In a toy's tilt drive this gear passes a servo's motion to an acetal shaft, 4.6 mm across with two flats, but only through a torsion spring, so that a child can twist the shaft without stripping the servo. It turns freely on the shaft and meshes at right angles, one to one, with a mitre pinion of module 0.5, 18 teeth and 20 degrees, over 110 degrees of swing. From the point where the axes cross, it has the shaft from 3.33 to 5.7 mm on one side; the spring, 6.8 mm across, lies round the crossing point on the shaft's arbor, 5.4 mm across, with radial legs 2.2 mm to that side and 1 mm to the other, and between the legs also stands the shaft's own driving finger, 2.2 mm wide, from 4.85 mm radius outward, on an arm that starts 1.9 mm to the other side. The spring's torque reaches 19 N mm, or about 26 at the teeth with friction, everything is greased, and 200,000 a year are needed.

The gear slides on acetal whenever the spring gives, so I mould it in PA6: unlike plastics rub with less wear, and it is tough enough for small teeth. The bore is 4.76 mm, and 0.1 mm of play at each end keeps it free.

A swing of 110 degrees doesn't need a full gear. Eight teeth cover 160 degrees and leave the rest of the rim plain. At 26 N mm and a mean radius of 3.9 mm the teeth carry about 7 N.

The gear has to reach both legs, so a finger runs from its rim across the spring. It is 2.2 mm wide, like the shaft's, so that the legs close on both at once. It lies between 3.65 and 4.55 mm radius, above the coils and 0.3 mm inside the shaft's finger. The far leg pushes with about 4.6 N some 3.5 mm from the finger's root: 16 N mm on a section of 0.9 by 2.2 mm with its inner corners cut away, or about 27 MPa.

The part in CadQuery (millimetres):

```python
"""Sector. It turns freely on the shaft, and drives it through its finger and the saver spring; its bore, end faces and teeth, and the spring's arbor, are greased."""

import math
import cadquery as cq

KEY_D = 4.6
STUB_NOSE_X = 5.7
MODULE, TEETH, FACE, BACKLASH, SECTOR_TEETH = 0.5, 18, 1.8, 0.18, 8
PITCH_R = MODULE * TEETH / 2
END_PLAY = 0.1
ARBOR_D = 5.4
SECTOR_BACK = STUB_NOSE_X - END_PLAY
LUG_X = (1.9, 5.2)
FINGER_W = 2.2
FINGER_T = 0.9
FINGER_IN = 3.65
FINGER_ROOT = -2.6


def steps(a, b, n):
    return [a + (b - a) * k / n for k in range(n + 1)]


def both_sides(half):
    """A symmetric outline from its half at positive x."""
    return [*half, *((-a, b) for a, b in half[::-1] if a)]


def bevel_tooth():
    """One tooth of a mitre gear whose cone points up to the origin: the involute of the back cone, shrinking toward the apex."""
    cone = PITCH_R * math.sqrt(2)
    base, alpha = cone * math.cos(math.radians(20)), math.radians(20)
    involute = lambda a: math.tan(a) - a
    half = lambda r: (math.pi * MODULE - BACKLASH) / 4 / cone + involute(alpha) - involute(math.acos(base / r))
    flank = [(r * math.cos(half(r)) - cone, r * math.sin(half(r))) for r in steps(base + 0.02, cone + 0.9 * MODULE, 4)]
    foot = (-1.25 * MODULE - 0.2, flank[0][1] + 0.03)
    wires = []
    for size in (1, 1 - FACE / cone):
        plane = cq.Plane(origin=(PITCH_R * size, 0, -PITCH_R * size), xDir=(1, 0, 1), normal=(-1, 0, 1))
        left, right = ([(h * size, side * t * size) for h, t in flank] for side in (1, -1))
        low = [(foot[0] * size, side * foot[1] * size) for side in (1, -1)]
        wires.append(
            cq.Workplane(plane)
            .moveTo(*low[0])
            .lineTo(*left[0])
            .spline(left[1:], includeCurrent=True)
            .lineTo(*right[-1])
            .spline(right[-2::-1], includeCurrent=True)
            .lineTo(*low[1])
            .close()
            .val()
        )
    return cq.Workplane(obj=cq.Solid.makeLoft(wires, True))


def root_cone(bore):
    """(radius, z) round a mitre gear's root cone, from its bore to just behind its heel."""
    r, z = PITCH_R - 1.25 * MODULE / math.sqrt(2), -PITCH_R - 1.25 * MODULE / math.sqrt(2)
    toe = 1 - (FACE + 0.15) / (PITCH_R * math.sqrt(2))
    return [(bore, z * toe), (r * toe, z * toe), (r * 1.025, z * 1.025)]


pitch, bore, half, top = 360 / TEETH, KEY_D / 2 + 0.08, FINGER_W / 2, FINGER_IN + FINGER_T
sector = (
    cq.Workplane("XZ")
    .polyline([*root_cone(bore), (3.7, -SECTOR_BACK), (bore, -SECTOR_BACK)])
    .close()
    .revolve(360, (0, 0, 0), (0, 1, 0))
)

tooth = bevel_tooth()
for k in range(SECTOR_TEETH):
    sector = sector.union(tooth.rotate((0, 0, 0), (0, 0, 1), (k - 1.5) * pitch))

web = (
    cq.Workplane("XY", origin=(0, 0, -SECTOR_BACK))
    .polyline(both_sides([(1.2, -ARBOR_D / 2 - 0.15), (1.9, 0.5 - top), (half, -top)]))
    .close()
    .extrude(FINGER_ROOT + SECTOR_BACK)
)

outline = lambda g: both_sides([(half - 0.35 - g, -FINGER_IN - g), (half - g, -FINGER_IN - 0.45), (half - g, g - top)])
finger = (
    cq.Workplane("XY", origin=(0, 0, FINGER_ROOT))
    .polyline(outline(0))
    .close()
    .workplane(offset=LUG_X[0] - 0.25 - FINGER_ROOT)
    .polyline(outline(0.04))
    .close()
    .loft(ruled=True)
)

result = sector.union(web).union(finger)
```
